We need the cross wall at the rear of a warehouse robot's welded steel chassis, 500 a year. Measure from the floor under the robot's middle: x forward, y left, z up.

Its rear face is at x = -254. It stands on the base plate at z = 32, between side walls whose inner faces are at y = ±222. A 12 mm battery shelf meets its rear face at z = 94 to 106, and is also held by the side walls. Casters 91 mm behind push that shelf up with up to 3.5 kN. A plastic top cover has its underside at z = 272 and needs a prop here.

A battery strap, 70 x 2 mm, ends here on the centreline with its top at z = 261.5 and pulls upward. Two motor leads pass near y = 170 and 190, z = 112; their motor, ahead of the wall, rises 60 mm. A cable bundle is tied to stick-on mounts along the front face at z = 64 to 80.

The wall ties the two sides together and stiffens the shelf's front edge. Most of its load lies in its own plane, so flat 4 mm S235 is enough, laser-cut with every opening in the same pass and then welded in. It has no bends.

It is 444 mm wide and fills the space between the side walls. Its top is at z = 271.5, half a millimetre under the cover: the cover lies free, but is propped when someone leans on it.

The strap hooks into a slot of 74 x 5 mm whose upper edge is at z = 261.5. The strap bears up against that edge, with 10 mm of sheet above it. The motor leads get a window from y = 120 to 212 and z = 102 to 205, tall enough for them to follow the rising motor. Its corners have 8 mm radii. A second opening, 190 x 90 mm, lies in the middle. Below z = 102 the sheet stays whole, so the cable mounts have a flat face.

CAD program (FreeCAD, mm):

```python
"""Rear bulkhead. X and Y are the robot's y and z; Z points forward from the rear face, which is at the robot's x = -254."""

import FreeCAD as App
import Part
from FreeCAD import Vector

RIM_Z = 276
COVER_T = 4
COVER_Z = RIM_Z - COVER_T
BASE_Z = 26
BASE_T = 6
FLOOR = BASE_Z + BASE_T
SHEET_T = 4  # walls and rear bulkhead; also the walls' inside bend radius
WALL_IN = 222
REAR_BULKHEAD_TOP = COVER_Z - 0.5  # it props the top cover
SHELF_T = 12
FACING = 2  # milled off the pads and seats of a weldment after welding
CASTER_H = 96
SHELF_Z = CASTER_H - FACING
SHELF_TOP = SHELF_Z + SHELF_T
BATTERY = (156, 300, 150)
STRAP_W, STRAP_T, STRAP_PAD = 70, 2, (120, 60, 3.5)  # the pad is 5 mm foam, squeezed
STRAP_H = BATTERY[2] + STRAP_PAD[2]


def window(x0, y0, x1, y1, r):
    """A block as thick as the sheet, its upright edges rounded to r."""
    block = Part.makeBox(x1 - x0, y1 - y0, SHEET_T, Vector(x0, y0, 0))
    if r:
        block = block.makeFillet(r, [e for e in block.Edges if e.BoundBox.ZLength > SHEET_T / 2])
    return block


strap_z = SHELF_TOP + STRAP_H + STRAP_T
bulkhead = window(-WALL_IN, FLOOR, WALL_IN, REAR_BULKHEAD_TOP, 0)
bulkhead = bulkhead.cut(window(120, SHELF_TOP - 4, 212, 205, 8))  # the turn motor's leads
bulkhead = bulkhead.cut(window(-110, 135, 80, 225, 25))
bulkhead = bulkhead.cut(window(-STRAP_W / 2 - 2, strap_z - 5, STRAP_W / 2 + 2, strap_z, 1.5))  # the battery strap hooks in here

result = bulkhead
Part.show(result)
```
